Wafers of 75 and 100 mm lie on this plate while probe needles press on them with up to 20 N, out to the wafer's rim. It must be flat within 0.013 mm, hold the wafer by a vacuum of 0.5 bar, and connect the wafer's bare back to a tester through two separate solder tags for M2.5 screws, one for force and one for sense. Underneath lies an insulating disc 90 mm across, with a 2.5 mm vacuum port on its axis, sealed by an O-ring of 6 x 1.5 mm. Two 2.9 mm holes through the disc, opposite each other and 39.7 mm from its axis, take M2.5 screws with nuts below. The plate steps about twice a second, is wiped with alcohol, and is built 150 times a year.

The top is an electrical contact as well as a datum. Brass turns and laps well, and gold over nickel keeps the contact clean.

I turn a disc 114.3 mm across and 6 mm thick and lap both faces. The bevelled rim leaves a flat of 110 mm, nearly 5 mm all round a 100 mm wafer.

A 1.5 mm hole on the axis feeds four ring grooves through one cross groove. The grooves are 1 mm wide and only 0.25 mm deep, so the wafer hardly sags over them. The largest has a radius of 33 mm, and a 75 mm wafer still covers it. The rings alone offer about 509 mm², which makes 25 N at 0.5 bar.

Two M2.5 screws hold the plate down. They are sunk outside the last groove, so they don't leak. The tags screw into the underside at 50.5 mm radius, beyond the insulator, in blind holes that leave 1.6 mm of metal on top.

The model, in FreeCAD:

```python
"""Chuck, about the z axis. Heights count from the surface that the machine stands on: the underside, on the insulating disc, lies at z = 205."""

import FreeCAD as App
import Part
from FreeCAD import Vector
from math import cos, radians, sin


def polar(radius, *angles):
    return [(radius * cos(radians(a)), radius * sin(radians(a))) for a in angles]


CLEAR = {2.5: 2.9, 3: 3.4, 4: 4.5, 5: 5.5, 6: 6.6, 8: 9}
COUNTERBORE = {2.5: 5, 3: 6, 4: 8, 5: 10, 6: 11, 8: 15}
CHUCK_D, CHUCK_Z, CHUCK_GROOVES, CHUCK_SCREWS = 114.3, (205, 211), (8, 16, 24, 33), polar(39.7, 122, 302)  # takes wafers to 100 mm
CHUCK_GROOVE, CHUCK_PORT = (1, 0.25), 1.5
CHUCK_TAGS = polar(50.5, 110, 135)
TAG_THREAD = 4.4


def rods(points, d, start, end):
    return [Part.makeCylinder(d / 2, end - start, Vector(x, y, start)) for x, y in points]


def counterbores(points, d, top, seat, bottom):
    return rods(points, COUNTERBORE[d], seat, top) + rods(points, CLEAR[d], bottom, seat)


ORIGIN = [(0, 0)]


def chuck_blank():
    bottom, top = CHUCK_Z
    lower = Part.makeCone((CHUCK_D - 3) / 2, CHUCK_D / 2, 1.5, Vector(0, 0, bottom))
    rim = Part.makeCylinder(CHUCK_D / 2, top - 0.8 - (bottom + 1.5), Vector(0, 0, bottom + 1.5))
    upper = Part.makeCone(CHUCK_D / 2, (CHUCK_D - 4.5) / 2, 0.8, Vector(0, 0, top - 0.8))
    return lower.fuse(rim).fuse(upper).removeSplitter()


(bottom, top), (width, depth) = CHUCK_Z, CHUCK_GROOVE
chuck = chuck_blank()
for r in CHUCK_GROOVES:
    outer = Part.makeCylinder(r + width / 2, depth, Vector(0, 0, top - depth))
    inner = Part.makeCylinder(r - width / 2, depth, Vector(0, 0, top - depth))
    chuck = chuck.cut(outer.cut(inner))
feed = Part.makeBox(2 * CHUCK_GROOVES[-1], width, depth, Vector(-CHUCK_GROOVES[-1], -width / 2, top - depth))  # feeds the rings
chuck = chuck.cut(feed).removeSplitter()

holes = rods(ORIGIN, CHUCK_PORT, bottom, top)
holes += counterbores(CHUCK_SCREWS, 2.5, top, bottom + 2.5, bottom)
holes += rods(CHUCK_TAGS, 2.5, bottom, bottom + TAG_THREAD)
for hole in holes:
    chuck = chuck.cut(hole)

result = chuck.removeSplitter()
Part.show(result)
```
